- Closes the middle of a spin coater's bowl round the turning spindle, and holds liquid back from the bearings when the drain is blocked: at least 100 ml.
- Datum: upper face of the bowl's floor, on the spindle axis; heights upward.
- Bowl: 304 stainless, 137 mm inside, floor 1.5 mm thick with a 72.1 mm hole. Its drain gutter begins at radius 36. The joint must be tight and smooth.
- Bearing housing below: top face at −1.5, 50 mm across, bore 34 mm. M4 studs on radius 21 at 0°, 130° and 230°, with dome nuts 7 mm across flats on 7 mm bonded seals.
- Chuck, turning: hub 16 mm across; skirt 25 mm inside, ending at height 8; roof at 11.
- Slinger, turning: hub 14 mm; roof rising from −5 at its 31 mm rim to −4.2 at the hub.
- A hand on the rim gives 100 N × 70 mm = 7 N·m.
- Solvents, wiped daily. 100 a year.

Height decides whether the bowl keeps its 100 ml. At 10 mm it holds π × 6.85² × 1.0 = 147 ml, less about 13 ml for stem and sloping floor. At 7 mm it would be 103 less 11, or 92 ml.

- The tube is 22 mm outside and 18 mm inside. It reaches 2 mm up into the chuck's skirt with 1.5 mm of air outside, 1 mm inside and 1 mm above.
- The 72 mm flange is as thick at its rim as the bowl's floor, 1.5 mm, so the two weld flush. The stem is 304 like the bowl.
- From a flat pad, 52 mm across and 2 mm high, the flange falls to the gutter. The pad carries nuts and seals, and its 3.5 mm of metal takes the hand's load to the studs.
- A 33.9 mm spigot centres the bowl in the housing and stays 0.9 mm above the slinger.
- The three 4.3 mm holes are unevenly spaced, so the bowl fits one way only.

It is turned from bar, drilled, and polished after welding.

CAD program (CadQuery, mm):

```python
"""Protector stem."""

import math
import cadquery as cq

CLOSE_M4 = 4.3
LEAD = 0.5
BOWL_T = 1.5  # the floor bears a hand's 100 N on the rim with 118 MPa
STEM_FLANGE, STEM_PAD, STEM_PAD_H, STEM_OD, STEM_ID, STEM_H, STEM_SPIGOT = 72, 52, 2, 22, 18, 10, 3.5
STEM_PILOT = 33.9
STEM_FILLET = 1
STUD_R = 21
STUD_TURNS = (0, 130, 230)
BOWL_STUDS = [(STUD_R * math.cos(math.radians(a)), STUD_R * math.sin(math.radians(a))) for a in STUD_TURNS]

# The flange's rim is as thick as the bowl's floor, and is TIG-welded flush with it on a copper backing.
spigot, flange = STEM_PILOT / 2, STEM_FLANGE / 2
stem = (
    cq.Workplane("XZ")
    .polyline([
        (STEM_ID / 2, -STEM_SPIGOT), (spigot, -STEM_SPIGOT), (spigot, -BOWL_T), (flange, -BOWL_T), (flange, 0),
        (STEM_PAD / 2, STEM_PAD_H), (STEM_OD / 2, STEM_PAD_H), (STEM_OD / 2, STEM_H), (STEM_ID / 2, STEM_H)])
    .close()
    .revolve(360, (0, 0, 0), (0, 1, 0))
)
stem = stem.faces("<Z").edges(cq.selectors.RadiusNthSelector(-1)).chamfer(LEAD)
stem = stem.faces(">Z").edges(cq.selectors.RadiusNthSelector(-1)).chamfer(LEAD)
stem = (
    stem.edges("%CIRCLE")
    .filter(lambda e: abs(2 * e.radius() - STEM_OD) < 0.001 and abs(e.Center().z - STEM_PAD_H) < 0.001)
    .fillet(STEM_FILLET)
)
stem = (
    stem.copyWorkplane(cq.Workplane("XY", origin=(0, 0, STEM_H)))
    .pushPoints(BOWL_STUDS)
    .hole(CLOSE_M4)
)

result = stem
```
